- One of two side walls that hang a battery cage below a drone's hub; one shape should serve both sides.
- Datum: the hub plate's underside at the aircraft's centre, x forward, depths measured down.
- M3 threads in corner blocks lie at x = 78 and -78, at depths of 5 and 160.5 mm.
- The front wall's inner face is at x = 98. The cage floor's underside is 168.5 mm down.
- M4 screw heads stand 2.2 mm below the hub plate, in line with each wall, at x = 66.6 and -66.6.
- The battery's own two leads, 8.5 mm thick, leave it to the right at x = -113 and must pass behind the wall.
- Two 9 mm power leads enter on the right through a rubber grommet that needs a 30 mm hole, at x = 14, 28.5 mm down.
- Together the walls carry a 6 kg battery at 2 g and a hose pull of 120 N: about 120 N each.
- Outdoors, with some spray; 400 a year.

At 120 N a wall, strength hardly matters; the plate has to keep the cage square and weigh little. Flat 6061, 2 mm thick and laser-cut, does that with no bends.

It runs from x = -104 to the front wall and covers the full 168.5 mm depth. Four 3.4 mm holes meet the corner blocks. The top edge touches the hub only near the corners and drops 5 mm between them.

Seven upright slots, 48 x 12 mm, lighten the lower half, with 13 mm webs between them. Four slanting slots do the same above, behind the lead hole. That 30 mm hole is cut in every plate, so the left and right walls are the same piece and can't be mixed up.

The part in build123d (millimetres):

```python
"""Cage side, drawn flat: x is forward, y the height above the ground. The hub plate's underside, the brief's datum, is at y = 563.5."""

from build123d import *

CLEAR = {3: 3.4, 4: 4.5}
PIN_Z = 575
AXIS_UP = 14
HUB_Z = PIN_Z + AXIS_UP
COLLAR_FOOT = -23
HUB_T = 2.5
DECK_Z = HUB_Z + COLLAR_FOOT  # top of the hub plate
BELLY_Z = DECK_Z - HUB_T
CAGE_T = 2
CAGE_X = 98
CAGE_TAIL = -104
CAGE_Z = 398
BLOCK = 10
BLOCK_L = 26
BLOCK_SIDE_AT = 20
FLOOR_T = 3
LEAD_AT, LEAD_WAY = (14, 535), (30, 24)  # x and height; hole, and its grommet's bore
BOTH = (-1, 1)


def outline(*points, mode=Mode.ADD):
    """A polygon in the sketch being built, whichever way round its points run."""
    turn = sum(a[0] * b[1] - a[1] * b[0] for a, b in zip(points, points[1:] + points[:1]))
    Polygon(*(points if turn > 0 else points[::-1]), align=None, mode=mode)


BLOCK_ZS = (CAGE_Z + BLOCK / 2, BELLY_Z - BLOCK / 2)
CAGE_BOTTOM = CAGE_Z - FLOOR_T
SIDE_HOLES = [(i * (CAGE_X - BLOCK_SIDE_AT), z) for i in BOTH for z in BLOCK_ZS]

lug = CAGE_X - BLOCK_L + 1
with BuildPart() as plate:
    with BuildSketch() as face:
        outline((CAGE_TAIL, CAGE_BOTTOM), (CAGE_X, CAGE_BOTTOM), (CAGE_X, BELLY_Z), (lug, BELLY_Z), (lug - 1, BELLY_Z - 5), (1 - lug, BELLY_Z - 5), (-lug, BELLY_Z), (CAGE_TAIL, BELLY_Z))
        fillet(face.vertices(), 1.5)
        with Locations(*SIDE_HOLES):
            Circle(CLEAR[3] / 2, mode=Mode.SUBTRACT)
        with Locations((-39, 507)), GridLocations(25, 0, 4, 1):
            SlotOverall(66, 10, rotation=-58, mode=Mode.SUBTRACT)
        with Locations((-2, 444)), GridLocations(25, 0, 7, 1):
            SlotOverall(48, 12, rotation=90, mode=Mode.SUBTRACT)
        with Locations(LEAD_AT):
            Circle(LEAD_WAY[0] / 2, mode=Mode.SUBTRACT)
    extrude(amount=CAGE_T)

result = plate.part
```
